In a dusty floor toy, this piece carries the front axle of a track and lets a spring push it forward, with 1 mm of travel forward and 4 mm back; 120,000 are needed a year. Measured outboard from the spring's axis, the wheel's load of 100 N acts at 35 mm, the axle's head starts at 19 mm, its 4.94 mm shank needs a bearing close to that head, and its thin end runs in a 6 mm bush with a 9 mm flange, seated at -21.5 mm. The body's pocket is 12.2 mm high, narrowing to 11.6 mm at its inboard rail, spans -23.2 to 4.8 mm across, and runs from 18.6 mm ahead of the resting axle to 31.1 mm behind, with a slot 10 mm high outboard at the axle; the spring (8 mm outside, 0.9 mm wire, 19 mm long, 10.7 N) rests on a wall 24 mm behind the axle that ends 4.6 mm inboard of the spring's axis. A screw boss for the pocket's cover, up to 5.5 mm across, also stands in the pocket, 28.4 mm behind the resting axle and 10 mm inboard of the spring's axis.

The track pulls 35 mm to one side of the spring, so the slide wants to twist and jam. A guided length L locks at a friction of L / 70. I use nearly all the pocket allows, about 44.5 mm, which puts the limit at 0.64. To get that length, a tail runs back inboard of the spring's wall. Acetal slides easily, and with grease it stays far below the limit.

A tube carries the outer bearing to 18.7 mm, just short of the axle's head. With 100 N on the wheel, the bearing takes 146 N. At the tube's root that is 146 x 12.7 / 62 mm³ = 30 MPa, which acetal stands. The bore is 5.1 mm over the last 2.8 mm and widens inward to the bush's seat.

A tongue, 5.6 mm wide and 12 mm long, holds the spring during assembly. At full travel the spring is still 15 mm long, so the tongue never touches the wall. Pockets from both sides keep most walls near 2 mm. The corners of the block round the bore stay about 4 mm thick, so they can sink or hide voids. I therefore have the part gated at this block, in the recess beside the bush's flange, and the pressure held until the gate has frozen.

The part in build123d (millimetres):

```python
"""Idler slide. Runs in the tub's pocket, with the axle's bearings, a long tail and a tongue for the spring. z = 0 is the spring's axis"""

import math
from build123d import *

WALL = 2.2
DRAFT = 0.6  # degrees, on ribs, bosses and bores
LEAN = math.tan(math.radians(DRAFT))
SHUT_OFF = 3  # degrees, on edges along which a mould's halves shut on each other
SHUT_LEAN = math.tan(math.radians(SHUT_OFF))
INSIDE_R = WALL / 2
PLAY = 0.2  # between mouldings
GRIP = 0.05  # interference that centres a part in plastic; a shoulder, flat or ring holds it
SEAT_LAND = 2.8  # the part of a seat that has no draft
HEX_X = 104
SHAFT_FIT = 0.06  # the axle's shank and its thin end are this much under 5 and 3 mm
SHAFT_BORE, JOURNAL_BORE = 5, 3
SHAFT_D = SHAFT_BORE - SHAFT_FIT
CASE_X = 63.5
INNER_BUSH = dict(bore=JOURNAL_BORE, d=6, length=4, flange=9, thick=1.5)
SLIDE_X = (62, 89.6)
SLIDE_Y = (-17.5, 27)  # from the axle
SLIDE_SEAT, SLIDE_TAIL_X, SLIDE_TONGUE = 5, 71, 12  # behind the spring's seat only a tail runs on, inboard of the spring
SLIDE_WALL, SLIDE_CHEEK, TONGUE_THICK = 2.3, 0.3, 2
SLIDE_HALF = 6
SLIDE_TUBE_D, SLIDE_BORE_PLAY = 9, 0.16
SPRING = dict(wire=0.9, outer=8, coils=9, free=25, fitted=19)  # 10.7 N; the slide's friction leaves 7 at least for the track, which slips on the floor at 4
SPRING_X = 85


def post(x, y, tip, root, d):
    """A boss or cored hole along z, d across at its tip, with draft."""
    high = abs(root - tip)
    return Solid.make_cone(d / 2, d / 2 + high * LEAN, high, Plane((x, y, tip), z_dir=(0, 0, root - tip)))


def rib(x0, x1, y0, y1, tip, root, lean=LEAN):
    """A rib or pocket along z, x0 to x1 by y0 to y1 at its tip, with draft."""
    ends = [Wire.make_polygon([(min(x0, x1) - g, min(y0, y1) - g, z), (max(x0, x1) + g, min(y0, y1) - g, z),
                               (max(x0, x1) + g, max(y0, y1) + g, z), (min(x0, x1) - g, max(y0, y1) + g, z)])
            for z, g in ((tip, 0), (root, abs(root - tip) * lean))]
    return Solid.make_loft(ends, ruled=True)


def rounded(solid, r, open_z):
    """A pocket or boss with a radius on all its edges but those of its open end, which lies at open_z."""
    return solid.fillet(r, [e for e in solid.edges() if abs(e.center().Z - open_z) > 0.01])


def block(x0, x1, y0, y1, z0, z1):
    return Solid.make_box(abs(x1 - x0), abs(y1 - y0), abs(z1 - z0), Plane((min(x0, x1), min(y0, y1), min(z0, z1))))


def along_y(outline, y0, y1):
    """An (x, z) outline drawn out from y0 to y1."""
    return Solid.extrude(Face(Wire.make_polygon([(x, y0, z) for x, z in outline])), (0, y1 - y0, 0))


def turned(profile):
    """An (r, z) outline turned about z."""
    return Solid.revolve(Face(Wire.make_polygon([(r, 0, z) for r, z in profile])), 360, Axis.Z)


def slide_step():
    """The room over the slide's tail. The spring's seat lies between two cheeks that lean by SHUT_OFF and run into the tail with a radius"""
    tail, top = SLIDE_TAIL_X - SPRING_X, SLIDE_X[1] - SPRING_X + 1
    cheek, half = SLIDE_SEAT + SLIDE_CHEEK, SPRING["outer"] / 2 + PLAY
    room = along_y([(cheek, top), (cheek + (top - tail) * SHUT_LEAN, tail), (60, tail), (60, top)], -30, 30)
    room = room.fillet(INSIDE_R, [room.edges().filter_by(Axis.Y).group_by(Axis.Z)[0].sort_by(Axis.X)[0]])
    return room.fuse(rib(SLIDE_SEAT + 0.15, SLIDE_Y[1], -half, half, tail, top))


def slide_window():
    """Runs through the slide's tail, and narrows by SHUT_OFF from there to the spring's tongue"""
    inner, tail, under = SLIDE_X[0] - SPRING_X, SLIDE_TAIL_X - SPRING_X, -TONGUE_THICK / 2
    with BuildPart() as window:
        for z, less in ((inner, (inner - tail) * LEAN), (tail, 0), (under, (under - tail) * SHUT_LEAN)):
            seat_x = SLIDE_SEAT - (under - z) * LEAN
            with BuildSketch(Plane.XY.offset(z)) as outline:
                with Locations((seat_x, 0)):
                    Rectangle(SLIDE_Y[1] - SLIDE_WALL - less - seat_x, 2 * (SLIDE_HALF - SLIDE_WALL - less), align=(Align.MIN, Align.CENTER))
                fillet(outline.vertices().group_by(Axis.X)[-1], INSIDE_R)
        loft(ruled=True)
    return window.part


def slide_bore():
    """From the seat of the inner bush it narrows to the outer bearing"""
    inner, mouth = CASE_X - SPRING_X, HEX_X - SPRING_X - 0.3
    bush, r = (INNER_BUSH["d"] - GRIP) / 2, (SHAFT_D + SLIDE_BORE_PLAY) / 2
    return turned([(0, inner), (bush, inner), (bush, inner + SEAT_LAND), (r, mouth - SEAT_LAND), (r, mouth), (0, mouth)])


(y0, y1), (inner, outer) = SLIDE_Y, (x - SPRING_X for x in SLIDE_X)
web, tongue, tip = (inner + outer) / 2, SPRING["outer"] / 2 - SPRING["wire"] - 0.3, SLIDE_SEAT + SLIDE_TONGUE
with BuildPart() as slide:
    with BuildSketch(Plane.XY.offset(outer)):
        with Locations(((y0 + y1) / 2, 0)):
            RectangleRounded(y1 - y0 + 0.3, 2 * SLIDE_HALF, 1)
    extrude(amount=inner - outer, taper=DRAFT)
    add(slide_step(), mode=Mode.SUBTRACT)
    add(slide_window(), mode=Mode.SUBTRACT)
    for way, end in ((1, outer), (-1, inner)):  # cored from both sides, to a web
        pocket = rib(y0 + SLIDE_WALL, -SLIDE_TUBE_D / 2 - 0.3, 2.4 - SLIDE_HALF, SLIDE_HALF - 2.4, web + way, end)
        add(rounded(pocket, INSIDE_R, end), mode=Mode.SUBTRACT)
    add(post(0, 0, HEX_X - SPRING_X - 0.3, outer, SLIDE_TUBE_D - 0.3))
    with BuildSketch():
        Polygon((SLIDE_SEAT - 1, -tongue), (tip - 1.5, -tongue), (tip, 1 - tongue), (tip, tongue - 1), (tip - 1.5, tongue), (SLIDE_SEAT - 1, tongue), align=None)
    extrude(amount=TONGUE_THICK / 2, both=True)
    add([slide_bore(), block(-SLIDE_HALF, SLIDE_HALF, -10, 10, inner, inner + INNER_BUSH["thick"])], mode=Mode.SUBTRACT)

result = slide.part
```
